We need the upper guard of a ball-shaped toy quadcopter. It keeps walls and ceilings off four propellers and must let their air through.

Measure heights from the floor and radii from the craft's axis. The propellers are 46 across, at height 54, on the diagonals at radius 43.1. The guard stands at height 37.4 on the lower cage, which offers eight screws, 1.4 × 6, from below at radius 70.6, at 22.5° and every 45° on; each reaches 42.2 and has a 1.1 point. A light ring's flange lies just under 37.4, outward from radius 73.4.

On the four main axes an eye, 6.2 across, looks out at height 40.6. Its hood, 9.8 wide, reaches radius 71.8 and height 45.6. Beside it, 7.2 to each side of the eye's axis, stands a screw tube 4.9 across, out to radius 72.3 and up to height 45.4. The ring has an arch round each eye, 8.4 wide, from radius 75 outward.

Overall limits: radius 77 and height 125. The 83 g craft may fall 1 m on its crown, 0.8 J. Keep it light. 100,000 a year, at a low tool cost.

A fall on the crown has to be taken by bending, not breaking, so the material is polypropylene. The lattice is a dome of 74.4 mm radius with six hoops, four main ribs and round braces 1.3 to 1.9 mm thick. The blade tips reach a radius of 66.1 mm; the nearest brace is about 5 mm away.

A lattice dome can easily need slides in its mould. Here each brace starts inside the hoop below and ends outside the hoop above. Core and cavity can then meet in every window, and a two-plate mould does it. The hoops carry 2° of draft where the steel slides shut.

The main ribs stand over the eyes, so a small portal carries each one across the opening. Eight posts between them back the screw bosses. Each screw enters 4.8 mm; less its point and the hole's lead-in of 0.25 mm, that is 3.45 mm of full thread, 2.5 diameters.

CAD program (build123d, mm):

```python
"""Upper cage."""

import math
from collections import namedtuple
from functools import cache
from build123d import *
from build123d.topology import SkipClean

DRAFT = 0.6  # degrees, on walls and bosses
CORE_DRAFT = 0.8  # degrees, where the piece shrinks onto pins and rims
SHUT_OFF = 2  # degrees, on the hoops, along whose faces core and cavity slide shut
STATIONS = (0, 90, 180, 270)  # eyes and main meridians
SCREW_D = 1.4
PILOT_D = 1.1
RING_R = 77.5
RING_Z0 = 31.5
RING_Z1 = 37.4
ARCH_IN, ARCH_OUT, ARCH_BACK = 3.2, 4.2, 74.9
EYE_Z = 40.6
Hoop = namedtuple("Hoop", "r z w h")
Tier = namedtuple("Tier", "angle d valley peak out up")
DOME_Z, DOME_IN, DOME_OUT = 37, 72.6, 74.4
DOME_HOOPS = (
    Hoop(75.4, RING_Z1, 1.3, 1.2),
    Hoop(69.9, 60, 1.2, 3.1),
    Hoop(59.3, 81, 1.7, 3),
    Hoop(45, 95.8, 1.9, 2.4),
    Hoop(28.4, 105, 1.8, 1.7),
    Hoop(12.6, 108.9, 1.5, 1.4),
)
DOME_TIERS = (
    Tier(11.25, 1.6, (73.8, 38.3), (69.9, 62), 0.7, 0),
    Tier(22.5, 1.9, (68.8, 62.5), (59.1, 82.4), 2.1, 0),
    Tier(22.5, 1.7, (57.7, 83.2), (44.5, 96.8), 1.6, 0),
    Tier(22.5, 1.5, (43.4, 97.2), (27.8, 105.9), 0, 0.7),
    Tier(45, 1.3, (27.3, 106), (11.9, 109.6), 0, 0.6),
)
MERIDIAN_W, POST_W, POST_ANGLE, WEB = 3.9, 3.6, 22.5, 1
GUSSET_FOOT, GUSSET_TOP, GUSSET_H = 6.6, 4.3, 3.3  # half widths and height, where a meridian leaves the first hoop above the base
SADDLE, SADDLE_Z = ((-0.1, -0.1), (1.3, -0.07), (1.65, 0.8)), ((55, 60.3), (77, 84.5), (92.5, 99.6), (102.5, 106.9))  # (height over the rib's back, inset from its edge)
PORTAL_W, PORTAL_R, PORTAL_Z = 4.7, (72.5, 74.5), (45, 46.6)  # carries a meridian over an eye
CAGE_SCREW_R, CAGE_BOSS_D, CAGE_PILOT_DEPTH = 70.6, 2.9, 6
HOOD_X = (59.5, 64, 71.8)


def lean(height, angle=DRAFT):
    return abs(height) * math.tan(math.radians(angle))


def polar(r, angle, z=0):
    return Vector(r * math.cos(math.radians(angle)), r * math.sin(math.radians(angle)), z)


def around(part, angles):
    return [part.rotate(Axis.Z, a) for a in angles]


def turned(profile, at=(0, 0), arc=360):
    """A body of revolution about an upright axis, from its (radius, height) corners."""
    with BuildPart() as body:
        with BuildSketch(Plane.XZ):
            with BuildLine():
                Polyline(*profile, close=True)
            make_face()
        revolve(axis=Axis.Z, revolution_arc=arc)
    return body.part.moved(Location((*tuple(at)[:2], 0)))


def pin(d, z0, z1, at=(0, 0), draft=DRAFT):
    """A round boss or hole, d across at z0; it narrows toward z1, or widens if the draft is negative."""
    return turned([(0, z0), (d / 2, z0), (d / 2 - lean(z1 - z0, draft), z1), (0, z1)], at)


def prism(plane, corners, depth, both=False):
    with BuildPart() as body:
        with BuildSketch(plane):
            with BuildLine():
                Polyline(*corners, close=True)
            make_face()
        extrude(amount=depth, dir=plane.z_dir, both=both)
    return body.part


def block(x0, x1, width, z0, z1, y=0, corner=0, draft=DRAFT):
    """A rib or box of these sizes at z0; it narrows toward z1, or widens if the draft is negative."""
    if draft < 0:
        more = lean(z1 - z0, -draft)
        return block(x0 - more, x1 + more, width + 2 * more, z1, z0, y, corner, -draft)
    with BuildPart() as body:
        with BuildSketch():
            RectangleRounded(x1 - x0, width, corner) if corner else Rectangle(x1 - x0, width)
        extrude(amount=abs(z1 - z0), taper=draft)
    return body.part.moved(Location(((x0 + x1) / 2, y, z0), (0 if z1 > z0 else 180, 0, 0)))


def arch(r, z0, x0, x1):
    """A round-topped doorway along x about an eye's axis; its legs spread down to z0."""
    with BuildPart() as body:
        with BuildSketch(Plane.YZ.offset(x0)):
            with BuildLine():
                top = CenterArc((0, EYE_Z), r, SHUT_OFF, 180 - 2 * SHUT_OFF)
                foot = (top @ 0).X + lean((top @ 0).Y - z0, SHUT_OFF)
                Polyline(top @ 1, (-foot, z0), (foot, z0), top @ 0)
            make_face()
        extrude(amount=x1 - x0, dir=(1, 0, 0))
    return body.part


def pilot(z, way, at, depth):
    """The cored hole of a thread-forming screw, with its lead-in, from the face at z."""
    return turned([(0, z), (SCREW_D / 2, z), (PILOT_D / 2 + lean(2, CORE_DRAFT), z + way * 0.25), (PILOT_D / 2 - lean(depth - 2.25, CORE_DRAFT), z + way * depth), (0, z + way * depth)], at)


def hoop_corners(hoop):
    """Outer base corner and inner top corner: the parting line runs along these two."""
    return (hoop.r, hoop.z), (hoop.r - hoop.w - lean(hoop.h, SHUT_OFF), hoop.z + hoop.h)


def hoop_round(hoop):
    return 0.55 * min(hoop.w, hoop.h)


def hoop_body(hoop):
    """A hoop of leaf section: round on its outer shoulder and under its inner side."""
    base, top = hoop_corners(hoop)
    with BuildPart() as body:
        with BuildSketch(Plane.XZ) as section:
            Polygon(base, (top[0] + hoop.w, top[1]), top, (base[0] - hoop.w, base[1]), align=None)
            by_diagonal = section.vertices().sort_by(lambda v: v.X * hoop.h + v.Y * hoop.w)
            fillet([by_diagonal[0], by_diagonal[-1]], hoop_round(hoop))
        revolve(axis=Axis.Z, revolution_arc=45)
    return body.part


def brace_line(tier):
    """Valley, middle and peak of a brace, and the level direction across it."""
    start, end = polar(tier.valley[0], 0, tier.valley[1]), polar(tier.peak[0], tier.angle, tier.peak[1])
    across = (end - start).cross(Vector(0, 0, 1)).normalized()
    upward = across.cross(end - start).normalized()
    return start, (start + end) / 2 + across * tier.out + upward * tier.up, end, across


def bent_bar(points, section, over):
    """A section, drawn with x toward the outside of the bend, carried along the arc through three points and over mm past its ends."""
    path = Edge.make_three_point_arc(*points)
    axis = Axis(path.arc_center, (points[1] - points[0]).cross(points[2] - points[1]))
    extra = math.degrees(over / path.radius)
    face = Plane(points[0], x_dir=points[0] - path.arc_center, z_dir=path % 0) * section
    return Solid.revolve(face.rotate(axis, -extra), math.degrees(path.length / path.radius) + 2 * extra, axis)


def zigzag(rising, angle):
    """A rising half wave and its mirror images, from an eye to a diagonal."""
    falling = rising.mirror(Plane.XZ)
    return [falling.rotate(Axis.Z, (k + 1) * angle) if k % 2 else rising.rotate(Axis.Z, k * angle) for k in range(round(45 / angle))]


def braces(tier, lower, upper):
    """Round braces. Each starts inside the lower hoop and ends outside the upper one, so that core and cavity reach all of it."""
    (r0, z0), (r1, z1) = hoop_corners(lower)[1], hoop_corners(upper)[0]
    low, high = lower.z + 0.1, z1 + upper.h + 2
    room = [(r0 + 2, low), (r0 + 2, z0), (r0, z0), (r0 - lean(high - z0, SHUT_OFF), high), (r1 - 2, high), (r1 - 2, z1), (r1, z1), (r1 + lean(z1 - low, SHUT_OFF), low)]
    section = Face(Wire.make_circle(tier.d / 2)).rotate(Axis.Z, 140)
    return zigzag(turned(room, arc=tier.angle) & bent_bar(brace_line(tier)[:3], section, 4), tier.angle)


def rib(line, angle, width, thick, over=0):
    """A rib of D section in an upright plane; line is three (radius, height) points of its flat inner face."""
    a, b = (0, -width / 2), (0, width / 2)
    section = Face(Wire([Edge.make_three_point_arc(a, (thick, 0), b), Edge.make_line(b, a)]))
    return bent_bar([polar(r, angle, z) for r, z in line], section, over)


def behind(line, angle, width, proud=0.0):
    """What lies behind a rib's inner face, or up to proud mm into the rib."""
    path = Edge.make_three_point_arc(*(polar(r, angle, z) for r, z in line))
    return Solid.make_cylinder(path.radius + proud, width, Plane(path.arc_center - polar(width / 2, angle + 90), x_dir=polar(-1, angle), z_dir=polar(1, angle + 90)))


def fin(angle, r0, r1, z0, z1, thick=WEB, y=0):
    """A radial web that is thinnest at z0."""
    return block(r0, r1, thick, z0, z1, y, draft=-DRAFT).rotate(Axis.Z, angle)


def dome_line(z0, z1):
    low, high = (math.asin((z - DOME_Z) / DOME_IN) for z in (z0, z1))
    return [(DOME_IN * math.cos(a), DOME_Z + DOME_IN * math.sin(a)) for a in (low, (low + high) / 2, high)]


def eighth(z0=-60, z1=130, r=0):
    return turned([(r, z0), (90, z0), (90, z1), (r, z1)], arc=45)


def all_round(part):
    """A whole cage from the eighth between an eye and a diagonal."""
    with SkipClean():
        quarter = part.fuse(part.mirror(Plane.XZ), glue=True)
        return quarter.fuse(*around(quarter, STATIONS[1:]), glue=True)


MERIDIAN = dome_line(EYE_Z + ARCH_IN, DOME_Z + DOME_IN)
DOME_POST = dome_line(RING_Z1, DOME_HOOPS[1].z + 2)


def portal_wall(inner=PORTAL_R[0]):
    """The leaning wall that the portals are cut from."""
    outer, top = PORTAL_R[1], PORTAL_Z[1]
    tilt = lean(top - RING_Z1, SHUT_OFF)
    return turned([(inner, RING_Z1), (outer, RING_Z1), (outer - 2 * tilt, top), (inner - tilt, top)], arc=45)


def portal():
    """The frame that carries a meridian and two braces over an eye."""
    z0, z1 = PORTAL_Z
    front = [(0, RING_Z1), (PORTAL_W - lean(z1 - RING_Z1), RING_Z1), (PORTAL_W, z1), (ARCH_IN + 0.5, z0), (0, z0)]
    return prism(Plane.YZ.offset(PORTAL_R[0] - 2), front, 5) & portal_wall()


def gusset():
    """Spreads a meridian into the first hoop above the base, in front of the two braces that start there."""
    hoop = DOME_HOOPS[1]
    (r, z), over = hoop_corners(hoop)[1], GUSSET_H + 0.5
    front = prism(Plane.YZ.offset(r - 2), [(0, z - 2), (GUSSET_FOOT, z - 2), (GUSSET_FOOT, z - 0.5), (GUSSET_TOP, z + GUSSET_H), (0, z + GUSSET_H)], 5)
    wings = front & turned([(r, z), (r + 0.4, z - 1.8), (hoop.r - 0.2, z - 1.8), (r + 0.3, z + over), (r - lean(over, SHUT_OFF), z + over)], arc=45)
    return wings + (block(r - 0.65, r + 0.1, 2 * GUSSET_TOP - 0.6, z + GUSSET_H, z - 0.3, draft=0) & eighth())


def saddle(hoop, span, angle=0, width=MERIDIAN_W):
    """Fills a rib's shoulders where a hoop and its braces cross them."""
    side = [(x, width / 2 - inset) for x, inset in SADDLE]
    section = Face(Wire.make_polygon([*side, *((x, -y) for x, y in reversed(side))]))
    r, z = hoop.r, hoop.z
    room = turned([(0, z - 6), (r + lean(6, SHUT_OFF), z - 6), (r, z), (r - 0.3, z + 0.1), (r - 0.8, z + 5), (0, z + 5)], arc=45)
    return bent_bar([polar(r, angle, z) for r, z in dome_line(*span)], section, 0) & room


def dome_eighth():
    first, screw, thick = DOME_HOOPS[1], polar(CAGE_SCREW_R, POST_ANGLE), DOME_OUT - DOME_IN
    post_room = behind(DOME_POST, POST_ANGLE, 2 * POST_W, 0.3)
    with BuildPart() as cage:
        add(rib(MERIDIAN, 0, MERIDIAN_W, thick, 0.5) & eighth())
        add([saddle(hoop, span) for hoop, span in zip(DOME_HOOPS[1:], SADDLE_Z)])
        add([hoop_body(hoop) for hoop in DOME_HOOPS])
        add(rib(DOME_POST, POST_ANGLE, POST_W, thick, 1) & eighth(RING_Z1, first.z + first.h - 0.3, first.r - first.w + 0.2))
        for tier, lower, upper in zip(DOME_TIERS, DOME_HOOPS, DOME_HOOPS[1:]):
            add(braces(tier, lower, upper))
        add(pin(CAGE_BOSS_D, RING_Z1, first.z + 1.5, screw, -DRAFT) & post_room)
        add(fin(POST_ANGLE, CAGE_SCREW_R, DOME_OUT, RING_Z1, first.z) & post_room)
        add([portal(), gusset(), saddle(first, SADDLE_Z[0], POST_ANGLE, POST_W)])
        add(pilot(RING_Z1, 1, screw, CAGE_PILOT_DEPTH), mode=Mode.SUBTRACT)
        add(arch(ARCH_IN, RING_Z0, HOOD_X[1], RING_R), mode=Mode.SUBTRACT)
        add(block(ARCH_BACK - 0.15, RING_R, 2 * ARCH_OUT + 0.6, RING_Z0, EYE_Z, draft=0), mode=Mode.SUBTRACT)
    return cage.part


@cache
def make_upper_cage():
    with BuildPart() as cage:
        add(all_round(dome_eighth()), clean=False)
    return cage.part


result = make_upper_cage()
```
